Where a drone's leg meets its skid we need a foot piece. The leg is a carbon tube, 16 mm outside and 14 mm inside, standing square over the middle of a 10 mm round skid. With the skid's top line as datum, the tube ends 22 mm up.

A 2.5 mm upright plate runs along the skid in the leg's centre plane. It reaches from 0.2 to 13 mm above the datum and is already clamped to the skid on both sides. It has a 2.7 mm hole on the leg's axis, 7 mm up, and this piece must hold on to it.

In a 3 g landing the skid pushes up with 37 N while the leg leans 16.5 degrees. It lands on wet grass, so think about what touches the carbon. The tube can't be drilled at this end. Make it 4,000 a year.

With no hole allowed in the tube, the joint is glued. A 13.76 mm spigot, 14 mm long, leaves 0.12 mm all round for epoxy and gives about 600 mm² of bond. The sideways share of the landing, 37 × sin 16.5° = 10.5 N, acts 27 mm below the tube's end and bends the hollow spigot to under 3 MPa.

The piece is round about one axis, so it is turned, from aluminium 6061-T6. A 15 mm foot widens to 16 mm to meet the tube flush. A 12 mm bore from the top saves weight and stops 2 mm above the slit.

That slit, 2.6 mm wide and 13 mm high, straddles the upright plate. One M2.5 screw crosses it 7 mm up: clearance on the head's side, thread on the other, and a 5 mm spot face so the head sits flat on the round foot. Wet carbon eats bare aluminium, so the socket is clear anodised, with its thread masked.

The part in OpenSCAD (millimetres):

```openscad
// Tee socket. Stands on the skid at z = 0; its spigot is bonded into the leg tube.

$fn = 96;
eps = 0.01;

// stock roll-wrapped carbon tube, ground outside to 0.05: 16 for the leg, 10 for the skid
TUBE_D = 16;
ROD_D = 10;
TUBE_WALL = 1;
M25 = 2.5;
M25_CLEAR = 2.7;
SOCKET_L = 22;
SOCKET_FOOT_D = 15;
SOCKET_FOOT_L = 13;
SOCKET_CONE = 4;
SOCKET_CHAMFER = 0.5;
SOCKET_SEAT = 7;  // spot face of the screw's head
SOCKET_SEAT_D = 5;
SPIGOT_L = 14;
SPIGOT_PLAY = 0.24;
SOCKET_BORE = 12;
SOCKET_BORE_L = 21;
GUSSET_T = 2.5;
GUSSET_SLIT = GUSSET_T + 0.1;
GUSSET_SCREW_H = 12;

SPIGOT_D = TUBE_D - 2 * TUBE_WALL - SPIGOT_PLAY;

top = SOCKET_L + SPIGOT_L;

// Half a section through the z axis, as (radius, z).
module section() {
    polygon([
        [0, 0],
        [SOCKET_FOOT_D / 2 - SOCKET_CHAMFER, 0],
        [SOCKET_FOOT_D / 2, SOCKET_CHAMFER],
        [SOCKET_FOOT_D / 2, SOCKET_FOOT_L],
        [TUBE_D / 2, SOCKET_FOOT_L + SOCKET_CONE],
        [TUBE_D / 2, SOCKET_L],
        [SPIGOT_D / 2, SOCKET_L],
        [SPIGOT_D / 2, top - SOCKET_CHAMFER],
        [SPIGOT_D / 2 - SOCKET_CHAMFER, top],
        [SOCKET_BORE / 2, top],
        [SOCKET_BORE / 2, top - SOCKET_BORE_L],
        [0, top - SOCKET_BORE_L]
    ]);
}

module gusset_slit() {
    translate([-GUSSET_SLIT / 2, -TUBE_D / 2, -eps])
        cube([GUSSET_SLIT, TUBE_D, SOCKET_FOOT_L + eps]);
}

// Along +x, from the middle of the slit to the screw's head; threaded on the far side.
module screw_hole() {
    translate([0, 0, GUSSET_SCREW_H - ROD_D / 2]) rotate([0, 90, 0]) {
        cylinder(d = M25_CLEAR, h = SOCKET_FOOT_D / 2 + eps);
        translate([0, 0, SOCKET_SEAT])
            cylinder(d = SOCKET_SEAT_D, h = SOCKET_FOOT_D / 2 - SOCKET_SEAT + eps);
        translate([0, 0, -SOCKET_FOOT_D / 2 - eps])
            cylinder(d = M25, h = SOCKET_FOOT_D + 2 * eps);
    }
}

difference() {
    rotate_extrude() section();
    gusset_slit();
    screw_hole();
}
```
